An optical encoder on the back of a servo motor needs a lid that keeps out dust and water jets to IP55 and can be taken off for service. All sizes run from the lid's rim, which closes on a flat bracket through a gasket and continues a 60 mm square body with recessed corners; the bracket has a platform 49.8 across and 2 high, and M2.5 threads at (15, 25.5) and its quarter turns. Inside, a drum 46.8 across reaches 19.2 from the rim, and a loop of signal cores 29.2. On the top side, centred 6.4 from the rim, sits a cable outlet of 12.4 × 24.6 on its own gasket, held by M2.5 screws 9.3 either side; the cable's plug, 7.8 × 4, must pass through the lid under it. It is up to 90 °C inside, and 60,000 are wanted yearly.

The lid needs threads, flat sealing faces and a thin, even wall, at up to 90 °C. Die-cast A380 gives all three without inserts, and only the rim and the outlet's seat and window need milling.

The floor is 2.4 mm thick and the walls grow from 2.4 mm at the rim to 2.9. The floor lies 29.7 mm from the rim, just clear of the cable loop. Each fixing screw runs through a corner boss, and a notch 6 mm deep sinks its head below the back face. At the rim the bosses stand about 0.2 mm clear of the bracket's platform, which centres the lid.

The draft makes the top face slope, and a gasket would seal badly there. I mill a level seat 29.6 mm from the axis, with a slot of 9.4 × 6.2 that lets the plug through. The outlet's screws go into ribs inside the wall. Their holes are blind, 4.3 mm deep, with at least 1 mm of metal behind them, so the threads can't leak.

CAD program (build123d, mm):

```python
"""Encoder cover."""

import functools
import math
from build123d import *

SIDE = 60
BODY_L = 124.5
FLAT = 19.5  # from the axis to the walls of the corner recesses, which clear an M5 socket head
RECESS_R = 5
RIDGE_R = 1.5
COVER_SEAM = 92
SCREW_X, SCREW_Y = 15, 25.5  # cover screws lie in one ridge of each corner; the other has no screw in the lid, only one sunk in the bracket's face, which holds the bracket
DRAFT, CORE_DRAFT = 1, 2  # outside and inside of the castings
STOCK = 0.5  # machining stock
CAST_R = 0.6  # inside corners of the castings
GASKET_GAP = 0.4
COVER_AT = COVER_SEAM + GASKET_GAP
COVER_L = BODY_L - COVER_AT
COVER_WALL, COVER_EDGE_R, COVER_BOSS_R = 2.4, 0.6, 4.5
NOTCH_DEPTH, NOTCH_X, NOTCH_Y, NOTCH_R = 6, 11.4, 22.5, 3
SMALL_SCREW_D, SMALL_HOLE = 2.5, 2.9
RIB_W, RIB_Y, OUTLET_THREAD_L, OUTLET_DRILL_L = 5.5, 24.2, 3.6, 4.3  # takes the outlet's screws in blind holes
OUTLET_AT = 98.8
OUTLET_L = 12.4
OUTLET_W = 24.6
OUTLET_R = 3
OUTLET_SCREW_Y = 9.3
WINDOW_L = 9.4
WINDOW_W = 6.2
PITCH = {2: 0.4, 2.5: 0.45, 3: 0.5}
LOW = (Align.CENTER, Align.CENTER, Align.MIN)
HIGH = (Align.CENTER, Align.CENTER, Align.MAX)


def lean(height, angle):
    return height * math.tan(math.radians(angle))


def tap_drill(thread):
    return thread - PITCH[thread]


def pinwheel(x, y):
    return [(x, y), (-y, x), (-x, -y), (y, -x)]


COVER_SCREWS = pinwheel(SCREW_X, SCREW_Y)
OUTLET_SCREWS = [(0, side * OUTLET_SCREW_Y) for side in (-1, 1)]
OUTLET_Z, OUTLET_SEAT_Y = OUTLET_AT - COVER_AT, SIDE / 2 - GASKET_GAP  # in the cover
SEAT_MARGIN = 0.3  # of the milled seat round the outlet


def level(z):
    return Plane.XY.offset(z)


def body_outline(inset=0.0, ridge=RIDGE_R):
    """The body's section: a square with a recess in each corner."""
    side, flats = SIDE - 2 * inset, 2 * (FLAT - inset)
    with BuildSketch() as outline:
        Rectangle(side, flats)
        Rectangle(flats, side)
        corners = outline.vertices().group_by(lambda v: round(math.hypot(v.X, v.Y), 3))
        fillet(corners[0], RECESS_R + inset / 2)
        fillet([v for v in outline.vertices() if max(abs(v.X), abs(v.Y)) > side / 2 - 0.01 and min(abs(v.X), abs(v.Y)) > flats / 2 - 0.01], ridge)
    return outline.sketch


@functools.cache
def cover_core():
    """All that the die's core forms, from the stock on the rim: the room, with an even wall, and the four screw holes."""
    floor = COVER_L - COVER_WALL
    depth, seat = floor + STOCK, COVER_L - NOTCH_DEPTH + STOCK
    grown = lean(depth, CORE_DRAFT)
    with BuildPart() as core:
        extrude(level(-STOCK) * body_outline(COVER_WALL, grown + 0.8), amount=depth, taper=CORE_DRAFT)
        fillet(core.edges().group_by(Axis.Z)[-1], CAST_R)
        with BuildSketch(level(floor)):  # a boss for each screw
            with PolarLocations(0, 4):
                with Locations((SCREW_X + COVER_BOSS_R, SCREW_Y + COVER_BOSS_R)):
                    RectangleRounded(4 * COVER_BOSS_R + 2 * grown, 4 * COVER_BOSS_R + 2 * grown, COVER_BOSS_R + grown)
        extrude(amount=-depth, taper=CORE_DRAFT, mode=Mode.SUBTRACT)
        with BuildSketch(level(floor)):  # a rib for each of the outlet's screws
            with Locations(*[(y, SIDE / 2) for _, y in OUTLET_SCREWS]):
                RectangleRounded(RIB_W + 2 * grown, SIDE - 2 * RIB_Y + 2 * grown, 1 + grown)
        extrude(amount=-depth, taper=CORE_DRAFT, mode=Mode.SUBTRACT)
        with Locations(*[(x, y, -STOCK) for x, y in COVER_SCREWS]):
            Cone(SMALL_HOLE / 2 + lean(seat, 1.7), SMALL_HOLE / 2, seat, align=LOW)
    return core.part


@functools.cache
def cast_cover():
    with BuildPart() as casting:
        extrude(level(-STOCK) * body_outline(), amount=COVER_L + STOCK, taper=DRAFT)
        fillet(casting.edges().group_by(Axis.Z)[-1], COVER_EDGE_R)
        with BuildSketch(level(COVER_L)):  # a notch for each screw's head
            with PolarLocations(0, 4):
                with Locations((NOTCH_X + 2 * NOTCH_R, NOTCH_Y + 2 * NOTCH_R)):
                    RectangleRounded(4 * NOTCH_R, 4 * NOTCH_R, NOTCH_R)
        extrude(amount=-NOTCH_DEPTH, taper=CORE_DRAFT, mode=Mode.SUBTRACT)
        add(cover_core(), mode=Mode.SUBTRACT)
    return casting.part


with BuildPart() as cover:
    add(cast_cover())
    Box(2 * SIDE, 2 * SIDE, 2 * STOCK, align=HIGH, mode=Mode.SUBTRACT)  # the rim is faced for the gasket
    seat = Plane.XZ.offset(-OUTLET_SEAT_Y)
    with BuildSketch(seat):  # a level seat for the outlet, open toward the rim
        with Locations((0, OUTLET_Z + OUTLET_L / 2 + SEAT_MARGIN)):
            RectangleRounded(OUTLET_W + 2 * SEAT_MARGIN, 2 * OUTLET_L, OUTLET_R + SEAT_MARGIN, align=(Align.CENTER, Align.MAX))
    extrude(amount=-1, mode=Mode.SUBTRACT)
    with BuildSketch(seat):
        with Locations((0, OUTLET_Z)):
            SlotOverall(WINDOW_L, WINDOW_W)
    extrude(amount=2 * COVER_WALL, mode=Mode.SUBTRACT)
    with Locations(*[Location((y, OUTLET_SEAT_Y, OUTLET_Z), (-90, 0, 0)) for _, y in OUTLET_SCREWS]):
        Hole(SMALL_SCREW_D / 2, OUTLET_THREAD_L)
        Hole(tap_drill(SMALL_SCREW_D) / 2, OUTLET_DRILL_L)

result = cover.part
```
